A toy-sized robot car steers by driving its left and right wheels against each other, so its tyres grip forward and scrub sideways at every turn on hard floor and thin carpet. Each carries 2.9 N, with 1.8 N sideways, on an axle 32.5 mm above the floor. The plastic rim has two seats of 47 mm diameter in grooves 2.2 mm wide, whose outer walls stand 10.9 mm from the wheel's mid-plane, between lips of 49 mm; on the car's side, screw heads come to 14.6 mm from that plane. The tyre must go on without glue and fit either way round, and 8,000 are needed a year.

Natural rubber grips smooth floors and stretches enough to go over the lips. The tyre is pressed between two sidewall plates and four tread segments, then stripped off its core.

It is 65 mm across and 26 mm wide, which leaves 1.6 mm to the screw heads. With only 2.9 N to carry, a solid ring would hardly give, so it is hollow and open toward the rim, with walls of about 2.2 mm. The beads have a bore of 45.4 mm, 1.6 mm under the seats, and this stretch holds them without glue.

The tread has three rows of 30 blocks on each half, 0.7 mm deep. Grooves round the tyre give edges against side slip, and the cross grooves, slanted by 17°, give edges for driving. One half is the other turned round, so the tyre has no wrong way on. The crown falls 0.6 mm to the shoulders, which puts more of the load on the middle rows.

CAD program (FreeCAD, mm):

```python
"""Tyre."""

import math

import FreeCAD as App
import Part
from FreeCAD import Vector

WHEEL_D, WHEEL_W = 65, 26
SIDES = (1, -1)
TREAD_DEPTH, TREAD_CROWN, TREAD_BLOCKS = 0.7, 0.6, 30
BLOCK_L, BLOCK_CORNER = 5.3, 0.5
TREAD_ROWS = [(0.9, 3.3), (4.5, 7.1), (8.3, 11.7)]  # from and to across each half of the tyre
TREAD_GROOVES = [(inner[1] + outer[0]) / 2 for inner, outer in zip(TREAD_ROWS, TREAD_ROWS[1:])]
TREAD_SLANT, TREAD_KNEE = 17, TREAD_GROOVES[0]  # the cross grooves zigzag: one way through both inner rows, and back through the others
TYRE_STEP_R = 26.3
TYRE_SEAM_W, TYRE_SEAM_H = 0.6, 0.3  # the bead round the middle of the tread
TYRE_WALL = 2.2  # the tyre is hollow
TYRE_STRETCH = 0.8  # the bead grips its seat
SEAT_R = 23.5
RIM_HALF, LIP_T, BEAD_W = 12.2, 1.3, 2.2
DRAFT = 1
ORIGIN, AXIS_X, AXIS_Z = Vector(0, 0, 0), Vector(1, 0, 0), Vector(0, 0, 1)


def slope(length, degrees=DRAFT):
    return length * math.tan(math.radians(degrees))


BEAD_OUT = RIM_HALF - LIP_T
BEAD_IN = BEAD_OUT - BEAD_W
TYRE_BORE_R = SEAT_R - TYRE_STRETCH
CARCASS_R = WHEEL_D / 2 - TREAD_DEPTH


def rounded_face(corners):
    """A flat face from its corners, each a point and the radius that rounds it (0 leaves it sharp)."""
    points = [point for point, radius in corners]
    arcs, ends = [], []
    for i, (point, radius) in enumerate(corners):
        if not radius:
            arcs.append(None)
            ends.append((point, point))
            continue
        back = (points[i - 1] - point).normalize()
        ahead = (points[(i + 1) % len(points)] - point).normalize()
        half_angle = back.getAngle(ahead) / 2
        reach = radius / math.tan(half_angle)
        middle = point + (back + ahead).normalize() * (radius / math.sin(half_angle) - radius)
        start, end = point + back * reach, point + ahead * reach
        arcs.append(Part.Arc(start, middle, end).toShape())
        ends.append((start, end))
    edges = []
    for i, arc in enumerate(arcs):
        if arc:
            edges.append(arc)
        edges.append(Part.LineSegment(ends[i][1], ends[(i + 1) % len(ends)][0]).toShape())
    return Part.Face(Part.Wire(edges))


def tread_crown(r):
    """The tread's section from shoulder to shoulder. It falls away from r row by row, so that each block has a plain top"""
    stations = [TYRE_SEAM_W / 2, *TREAD_GROOVES, WHEEL_W / 2]
    return [(r - TREAD_CROWN * (2 * z / WHEEL_W) ** 2, z) for z in sorted(s * z for z in stations for s in SIDES)]


def tread_lead(across):
    """How far round the tyre a cross groove has run, at this distance from the middle."""
    return slope(TREAD_KNEE - abs(across - TREAD_KNEE), TREAD_SLANT)


def tread_pitch():
    """The six blocks of one pitch, standing on the carcass at +x. One half is the other turned round, so the tyre fits either way."""
    blocks = []
    for inner, outer in TREAD_ROWS:
        outline = rounded_face([(Vector(CARCASS_R - 1.5, tread_lead(across) + s * BLOCK_L / 2, across), BLOCK_CORNER)
                                for across, s in ((inner, -1), (inner, 1), (outer, 1), (outer, -1))])
        block = outline.extrude(Vector(3, 0, 0))
        blocks += [block, block.rotated(ORIGIN, AXIS_X, 180)]
    section = tread_crown(WHEEL_D / 2) + [(CARCASS_R - 1.2, s * WHEEL_W / 2) for s in SIDES]
    # drawn at -x, which keeps the seam of the ring clear of the blocks
    points = [Vector(-r, 0, z) for r, z in section]
    ring = Part.Face(Part.makePolygon(points + points[:1])).revolve(ORIGIN, AXIS_Z, 360)
    return [solid for block in blocks for solid in block.common(ring).Solids]


def tyre_section():
    half, inside = WHEEL_W / 2, CARCASS_R - TYRE_WALL
    crown = [(r, z) for r, z in tread_crown(CARCASS_R) if z > 0]
    # one half of the section, from the seam round to the inside: radius, height and corner radius
    side = [(CARCASS_R + TYRE_SEAM_H, TYRE_SEAM_W / 2, 0.2), *[(r, z, 0) for r, z in crown[:-1]], (*crown[-1], 1.2),
            (TYRE_STEP_R + 0.5, half, 0.8), (TYRE_STEP_R, BEAD_OUT, 0), (TYRE_BORE_R, BEAD_OUT, 0), (TYRE_BORE_R, BEAD_IN, 0),
            (TYRE_STEP_R + 0.8, BEAD_IN, 0), (inside - 1.2, half - TYRE_WALL, 0), (inside - 0.4, half - TYRE_WALL, 0), (inside, BEAD_IN, 0)]
    outline = side + [(r, -z, corner) for r, z, corner in reversed(side)]
    return rounded_face([(Vector(r, 0, z), corner) for r, z, corner in outline])


tyre = tyre_section().revolve(ORIGIN, AXIS_Z, 360)
blocks = tread_pitch()
tread = [block.rotated(ORIGIN, AXIS_Z, (i + 0.5) * 360 / TREAD_BLOCKS) for i in range(TREAD_BLOCKS) for block in blocks]

result = tyre.multiFuse(tread).removeSplitter()
Part.show(result)
```
